The visible face of a rack instrument, 500 a year.
- It lies on a flat metal panel, 482.6 × 43.7 mm. Datum: the panel's middle, x to the right, y up.
- It hides 4 mm fastener ends, flush with the panel, at (±118, 0), and at x ±178 and ±199, each at y −10 and 12.
- Rack screws need the panel bare beyond x ±220.
- A rocker switch with a 21 × 15 mm frame stands on the panel at (−148, 0).
- Keys of 9 mm diameter move at x 20, 42 and 64, y −4. Lamps of 3 mm diameter stand at the same x, y 8.
- A clear pane, 72 × 26 mm, lies flush in the panel at (−44, 0). It must not fall out forwards, and a field of 66 × 20 mm must stay visible.
- Indoors, 0 to 40 °C, touched daily.

A thin adhesive-backed film does all of this without screws. I choose 0.5 mm polycarbonate, cut on a steel-rule die, which costs little for 500 a year and cuts the outline and all openings in one stroke.

The film is 406 × 42 mm. It reaches 2 mm past the outermost fastener ends, and stays 0.85 mm inside the panel's top and bottom edges, so a slightly crooked film does not overhang and peel.

The screen window is 66 × 20 mm, 3 mm smaller than the pane on every side. That rim of adhesive holds the pane.

The rocker opening is 22.4 × 15.6 mm, so the frame sits on metal and not on film. Keys get 11 mm holes, 1 mm clear all round, so they cannot rub. Lamps get 4.6 mm. The narrowest web, between a key hole and its lamp hole, is 4.2 mm, which a rule die can cut cleanly.

CAD program (FreeCAD, mm):

```python
"""Overlay."""

import FreeCAD as App
import Part
from FreeCAD import Vector

OVERLAY_W, OVERLAY_H, FILM = 406, 42, 0.5
ROCKER_AT, ROCKER_HOLE = (-148, 0), (19.8, 13)  # the cut-out for a 3 mm panel
SCREEN_AT = (-44, 0)
SCREEN_VIEW = (66, 20)
KEYS, KEY_D = [(x, -4) for x in (20, 42, 64)], 9
LAMPS, LAMP_D = [(x, 8) for x, _ in KEYS], 3


def rounded_plate(width, height, radius, at=(0, 0)):
    """Plate of the film's thickness with rounded corners, centred on a point"""
    corner = Vector(at[0] - width / 2, at[1] - height / 2, 0)
    plate = Part.makeBox(width, height, FILM, corner)
    upright = [e for e in plate.Edges if e.BoundBox.ZLength > FILM / 2]
    return plate.makeFillet(radius, upright)


def control_openings(room, screen=SCREEN_VIEW):
    """Openings for the switch, keys, lamps and screen"""
    holes = [rounded_plate(ROCKER_HOLE[0] + room, ROCKER_HOLE[1] + room, 0.5, ROCKER_AT)]
    for x, y in KEYS:
        holes.append(Part.makeCylinder(KEY_D / 2 + (1 if room else 0.6), FILM, Vector(x, y, 0)))
    for x, y in LAMPS:
        holes.append(Part.makeCylinder(LAMP_D / 2 + 0.8, FILM, Vector(x, y, 0)))
    holes.append(rounded_plate(*screen, 1.5, SCREEN_AT))
    return holes


overlay = rounded_plate(OVERLAY_W, OVERLAY_H, 2)
overlay = overlay.cut(control_openings(2.6))

result = overlay
Part.show(result)
```
